A worm gearmotor turns at 30 rpm and must raise and lower the plate of a screw hopper by 56 mm; this part carries the drive from the motor's shaft to the pin of a connecting link. Measured from the gearbox's face, the 6 mm shaft ends at 14 mm and has a flat, 5.5 mm across, over its last 11 mm; screw heads inside the swept circle stand up to 4.4 mm, and the link swings right across the shaft's end. The pin has a 5 mm shoulder, 6 mm long, and below it 8 mm of neck and M4 thread; a shield lies 40 mm below the shaft, the motor is limited to 1 N m, the place is dry and indoors, and the yearly need is 1,200.

A 56 mm stroke puts the pin 28 mm from the shaft. I mill the crank from S235 flat bar, 16 x 8 mm, and zinc plate it.

The 8 mm thickness takes the whole neck and thread of the pin, which ends flush at the back. The front face lies 14.2 mm from the gearbox, 0.2 mm past the shaft's end, so the link can pass over it; the back then clears the screw heads by 1.8 mm.

The bore is reamed to 6 mm, and an M4 set screw bears on the shaft's flat. The bar reaches 8 mm beyond the axis there, which gives that screw 5 mm of thread. At the other end, 4 mm of steel remains outside the pin's thread, and the crank sweeps a radius of about 34 mm, inside the 40 mm available.

Strength doesn't decide the section: across the bore, 1,000 N mm / 323 mm³ is 3 MPa.

The part in FreeCAD (millimetres):

```python
"""Crank. The shaft's axis is the x axis, pointing away from the motor; x = 0 is the crank's front face, 14.2 mm from the gearbox's face."""

import FreeCAD as App
import Part
from FreeCAD import Vector

CRANK_R = 28
CRANK_T = 8
WORM_GEAR_MOTOR_SHAFT = 6  # output shaft's diameter
X = Vector(1, 0, 0)
Z = Vector(0, 0, 1)

crank = Part.makeBox(CRANK_T, 16, CRANK_R + 14, Vector(-CRANK_T, -8, -CRANK_R - 6))
corners = [e for e in crank.Edges if e.BoundBox.XLength > CRANK_T / 2]
crank = crank.makeFillet(5, corners)

crank = crank.cut(Part.makeCylinder(WORM_GEAR_MOTOR_SHAFT / 2, CRANK_T, Vector(0, 0, 0), -X))
crank = crank.cut(Part.makeCylinder(2, CRANK_T, Vector(0, 0, -CRANK_R), -X))
crank = crank.cut(Part.makeCylinder(2, 8, Vector(-CRANK_T / 2, 0, 0), Z))  # set screw on the shaft's flat

result = crank
Part.show(result)
```
